A small lever, the horn, turns each wooden control surface of an unmanned aircraft. It needs a foot to spread its load into the wood. There are six surfaces per aircraft, so 120 feet a year.

The horn is 6061 aluminium, 4 mm thick, with a tab 30 long that stands in a slot in the wood. Take the tab's middle as datum; its length runs along the chord. The hinge line is at least 23 ahead, and the wood's flat face begins under it. On the smallest surface the flat runs on to about 48 behind the datum. Some tabs meet the face a few degrees off square.

The pushrod pulls at the horn's eye along the chord, up to 41 from the wood's face, with 380 N when the servo gives its peak. The load reverses all the time, outdoors.

The pull tips the foot with 380 × 0.041 = 16 N·m, so it should be long in the chord's direction. Starting where the flat does, 23 mm ahead of the tab's middle, it can be 46 long. It is 40 wide.

I make it of 2 mm 6061-T6, the horn's own alloy, so the two can be welded. The tab goes through a slot 4.2 × 30.8; the extra length lets it stand slightly aslant. The weld runs round it on the outer side, and the inner face stays flat for the wood.

The foot is bonded and also screwed. Four 3.2 mm holes stand on 28 × 34. If the bond failed, the two screws at one end would share 16 / 0.034, about 230 N each. Laser cutting gives outline, slot and holes at once. Corners have a 4 mm radius, and paint follows after welding, except on the bond face.

The model, in FreeCAD:

```python
"""Horn plate. The horn's foot: welded round its tab, bonded and screwed to the wood"""

import FreeCAD as App
import Part
from FreeCAD import Vector

HORN_PLATE, HORN_SCREWS = (40, 46, 2), (28, 34)
LEVER_T = 4


def corners(w, h):
    return [(a * w / 2, b * h / 2) for a in (-1, 1) for b in (-1, 1)]


def plate(w, d, thick, r, cuts=()):
    """A flat piece, even about z = 0."""
    p = Part.makeBox(w, d, thick, Vector(-w / 2, -d / 2, -thick / 2))
    upright = [e for e in p.Edges if e.BoundBox.ZLength > thick / 2]
    return p.makeFillet(r, upright).cut(Part.makeCompound(cuts)) if cuts else p.makeFillet(r, upright)


def disc(x, y, d, thick):
    return Part.makeCylinder(d / 2, thick + 2, Vector(x, y, -thick / 2 - 1))


def slot(x, y, w, h, thick):
    return Part.makeBox(w, h, thick + 2, Vector(x - w / 2, y - h / 2, -thick / 2 - 1))


w, d, thick = HORN_PLATE

result = plate(w, d, thick, 4, [slot(0, 0, LEVER_T + 0.2, 30.8, thick), *(disc(*at, 3.2, thick) for at in corners(*HORN_SCREWS))])
Part.show(result)
```
